This is the red body and handgrip of a 400 V plug, IP67, 200,000 a year. Positions in mm behind the contact floor.

- Front part: M52 × 2 external thread, 8 to 16; flange at 6 with a 1.5 stop tooth; 44 × 2 O-ring on a 45.3 seat, 17.9 to 20.6; pocket for a 3.5 × 8 lock screw at 13.2, floor at radius 23.5. The tooth's stop face and the pocket's centre lie 90° anticlockwise from the key, seen from the front.
- Locking ring: lip of 57 bore, 6.2 to 9, turns on the body.
- Terminals: back to 34.5, out to radius 23; then 45 or more of wiring room.
- Cable seal: rubber 30.8 across and 9 long, front at 94.9, pushed by a 30 washer.
- Gland nut: M40 × 2, 97 to 108.9, may advance 2.6; its lock screw's tip is at 98, radius 17.4.
- Socket lid: nib holds at 46.5, opposite the key, within radius 36.

Push and pull on the grip reach 150 N. It gets dropped.

A dropped handgrip wants toughness, and it surrounds live terminals, so I choose unfilled flame-retardant PA6. The inside narrows rearward at about 1° so that a long core can leave. The grip tapers with it from 52.4 to 50.4 mm, which holds the wall near 2.6 mm.

At the front, a 48.2 mm bore squeezes the O-ring by about 26%, a high start because this nylon swells when wet. A 20° lead-in guides the O-ring. A tooth on the nose stops the thread with the lid catch opposite the key. A collar at 9.2 mm traps the locking ring, and a boss gives the lock screw 6 mm of thread.

The rubber seats in a 30.4 mm bore against a 2.5 mm shoulder. Ahead of the neck's thread stand eight teeth; the nut's lock screw drops between two of them, so the nut backs off less than 45°, or 0.25 mm. Their 50° flanks let the mould's split jaws draw.

The part in FreeCAD (millimetres):

```python
"""Housing. The plug's axis is z, with the contact floor at 0, the front toward +z and the key toward +x; positions behind the floor are negative."""

from math import radians, tan

import FreeCAD as App
import Part
from FreeCAD import Vector

WALL = 2.5
DRAFT = 0.6
PLAY = 0.2
EDGE_R = 0.6
FLANGE_Z = -6
JOINT_D = 52
JOINT_START = -8
JOINT_END = -16
STOP_L = 6
STOP_H = 1.5
NOSE_Z = FLANGE_Z - STOP_H - PLAY
ORING_FRONT = -17.9
ORING_BACK = -20.6
ORING_ROOM_R = 24.1
ORING_LEAD = 20
CATCH_Z = -13.2
CATCH_BOSS_R = 32
CATCH_BOSS_H = 4.6
BOSS_D = 7.4
RING_BACK = -9
NOSE_R, GUARD_R, GUARD_Z, GUARD_T = 28.2, 30.5, -21.2, 1.8
GRIP_FRONT_R, GRIP_BACK_R = 26.2, 25.2
HEEL_R, HEEL_FRONT, HEEL_BACK = 27, -77.5, -85
FIN_R, FIN_T, FIN_FOOT, FIN_TIP, FIN_BACK = 36, 4.6, -37.5, -44, -46.5
NECK_D = 40
NECK_THREAD = -100
NECK_END = -106.3
NECK_PLAIN_R = 19.7
TEETH, TEETH_FRONT, TOOTH_R, TOOTH_ROOT_R, TOOTH_FLANK = 8, -93.4, 18.7, 16.9, 50
SEAT_R, SEAT_Z, CABLE_WAY_R = 15.2, -94.9, 10.5
LOCK_L = 8
SCREW_PILOT = 2.8

AXIS = Vector(0, 0, 1)


def lean(length, angle=DRAFT):
    return abs(length) * tan(radians(angle))


def inset(points, i, distance):
    """The place inside corner i that is at this distance from both its sides."""
    corner = points[i]
    u = (points[i - 1] - corner).normalize()
    v = (points[(i + 1) % len(points)] - corner).normalize()
    return corner + (u + v) * (distance / u.cross(v).Length)


def section(points, rounds=()):
    """A half section (r, z) about the axis; rounds: (r, z, radius) at its corners."""
    corners = [Vector(r, 0, z) for r, z in points]
    radii = {}
    for r, z, radius in rounds:
        place = Vector(r, 0, z)
        nearest = min(range(len(corners)), key=lambda i: (corners[i] - place).Length)
        radii[nearest] = radius

    # Each corner as the points of its arc, or as a single point
    bends = []
    for i, corner in enumerate(corners):
        if i not in radii:
            bends.append([corner])
            continue
        center = inset(corners, i, radii[i])
        u = (corners[i - 1] - corner).normalize()
        v = (corners[(i + 1) % len(corners)] - corner).normalize()
        reach = (center - corner).dot(u)
        middle = center + (corner - center).normalize() * radii[i]
        bends.append([corner + u * reach, middle, corner + v * reach])

    edges = []
    for i, bend in enumerate(bends):
        edges.append(Part.LineSegment(bends[i - 1][-1], bend[0]).toShape())
        if len(bend) == 3:
            edges.append(Part.Arc(*bend).toShape())
    return Part.Face(Part.Wire(edges))


def stop_tooth(inner_r, base_z, side):
    """The threads' starts are timed so that the teeth of flange (side -1) and nose (1) meet before their faces do, with the lid catch opposite the key."""
    base, direction = Vector(0, 0, base_z), Vector(0, 0, side)
    ring = Part.makeCylinder(NOSE_R, STOP_H, base, direction).cut(Part.makeCylinder(inner_r, STOP_H, base, direction))
    corner = Vector((side - 1) * STOP_L / 2, NOSE_R / 2, base_z - 2 * STOP_H)
    return ring.common(Part.makeBox(STOP_L, NOSE_R, 4 * STOP_H, corner))


def tooth_gaps():
    """The nut's lock screw stands between two teeth. They lie under the thread's root, and their flanks let the mould's jaws draw."""
    apex_r = TOOTH_R + PLAY
    foot = lean(apex_r - SEAT_R, TOOTH_FLANK)
    length = TEETH_FRONT - NECK_THREAD
    base = Vector(0, 0, NECK_THREAD)
    gaps = Part.makeCylinder(NECK_D / 2, length, base).cut(Part.makeCylinder(TOOTH_ROOT_R, length, base))
    outline = Part.makePolygon([
        Vector(SEAT_R, -foot, NECK_THREAD),
        Vector(apex_r, 0, NECK_THREAD),
        Vector(SEAT_R, foot, NECK_THREAD),
        Vector(SEAT_R, -foot, NECK_THREAD),
    ])
    tooth = Part.Face(outline).extrude(Vector(0, 0, length))
    for i in range(TEETH):
        gaps = gaps.cut(tooth.rotated(Vector(0, 0, 0), AXIS, i * 360 / TEETH))
    return gaps


joint_r, neck_r, stop_z = JOINT_D / 2, NECK_D / 2, RING_BACK - PLAY
bore_r, floor_z, mouth_r = ORING_ROOM_R - 0.5, HEEL_BACK + WALL, SEAT_R + lean(NECK_END - SEAT_Z)
floor_r = bore_r - lean(floor_z - ORING_BACK, 1.05)
guard_back, joint_end = GUARD_Z - GUARD_T, JOINT_END - PLAY
# The ring turns on the nose, in front of a stop collar
nose = [(joint_r + PLAY, NOSE_Z), (NOSE_R, NOSE_Z), (NOSE_R, stop_z), (GUARD_R, stop_z), (GUARD_R, stop_z - GUARD_T), (NOSE_R, stop_z - GUARD_T - 0.3)]
grip = [(NOSE_R, GUARD_Z + 0.2), (GUARD_R, GUARD_Z), (GUARD_R, guard_back), (GRIP_FRONT_R, guard_back - 0.6),
        (GRIP_BACK_R, HEEL_FRONT + 0.2), (HEEL_R, HEEL_FRONT), (HEEL_R, HEEL_BACK)]
neck = [(NECK_PLAIN_R, HEEL_BACK - 0.5), (NECK_PLAIN_R, TEETH_FRONT), (TOOTH_R, TEETH_FRONT), (TOOTH_R, NECK_THREAD),
        (neck_r, NECK_THREAD - PLAY), (neck_r, NECK_END + EDGE_R), (neck_r - EDGE_R, NECK_END)]
# Seat of grommet and washer, wiring room, O-ring's room with its lead-in, and thread
seat = [(mouth_r + EDGE_R, NECK_END), (mouth_r, NECK_END + EDGE_R), (SEAT_R, SEAT_Z), (CABLE_WAY_R, SEAT_Z), (CABLE_WAY_R, SEAT_Z + WALL), (SEAT_R, SEAT_Z + WALL)]
bore = [(NECK_PLAIN_R - WALL, floor_z - 0.5), (floor_r, floor_z), (bore_r, ORING_BACK), (ORING_ROOM_R, ORING_BACK), (ORING_ROOM_R, ORING_FRONT),
        (ORING_ROOM_R + lean(ORING_FRONT - joint_end, ORING_LEAD), joint_end), (joint_r, joint_end), (joint_r, JOINT_START)]
outer_rounds = [(GUARD_R, GUARD_Z, 0.7), (GUARD_R, guard_back, 0.7), (GRIP_FRONT_R, guard_back, 1.2), (GRIP_BACK_R, HEEL_FRONT, 0.4),
                (HEEL_R, HEEL_FRONT, 0.8), (HEEL_R, HEEL_BACK, EDGE_R), (NECK_PLAIN_R, HEEL_BACK, 1)]
inner_rounds = [(SEAT_R, SEAT_Z, EDGE_R), (SEAT_R, SEAT_Z + WALL, 1), (NECK_PLAIN_R - WALL, floor_z, 2), (floor_r, floor_z, EDGE_R)]
profile = section(nose + grip + neck + seat + bore, outer_rounds + inner_rounds)
housing = profile.revolve(Vector(0, 0, 0), AXIS, 360)
housing = housing.fuse(stop_tooth(joint_r + PLAY, NOSE_Z, 1)).removeSplitter()
housing = housing.cut(tooth_gaps())

# Catch for the lid of a splash-proof socket
middle = [Vector(-GRIP_BACK_R, 0, FIN_FOOT), Vector(-FIN_R, 0, FIN_TIP), Vector(-FIN_R, 0, FIN_BACK), Vector(-GRIP_BACK_R, 0, FIN_BACK)]
flank = [inset(middle, i, lean(FIN_T / 2, 1)) for i in range(len(middle))]
outlines = []
for points, y in ((flank, -FIN_T / 2), (middle, 0), (flank, FIN_T / 2)):
    outlines.append(Part.makePolygon([p + Vector(0, y, 0) for p in points + points[:1]]))
housing = housing.fuse(Part.makeLoft(outlines, True, True))

# Boss on which the lock screw's head seats
boss = Part.makeCone(BOSS_D / 2 + 0.1, BOSS_D / 2, CATCH_BOSS_H, Vector(0, CATCH_BOSS_R - CATCH_BOSS_H, CATCH_Z), Vector(0, 1, 0))
pilot = Part.makeCylinder(SCREW_PILOT / 2, LOCK_L, Vector(0, CATCH_BOSS_R, CATCH_Z), Vector(0, -1, 0))
housing = housing.fuse(boss).cut(pilot)

result = housing.removeSplitter()
Part.show(result)
```
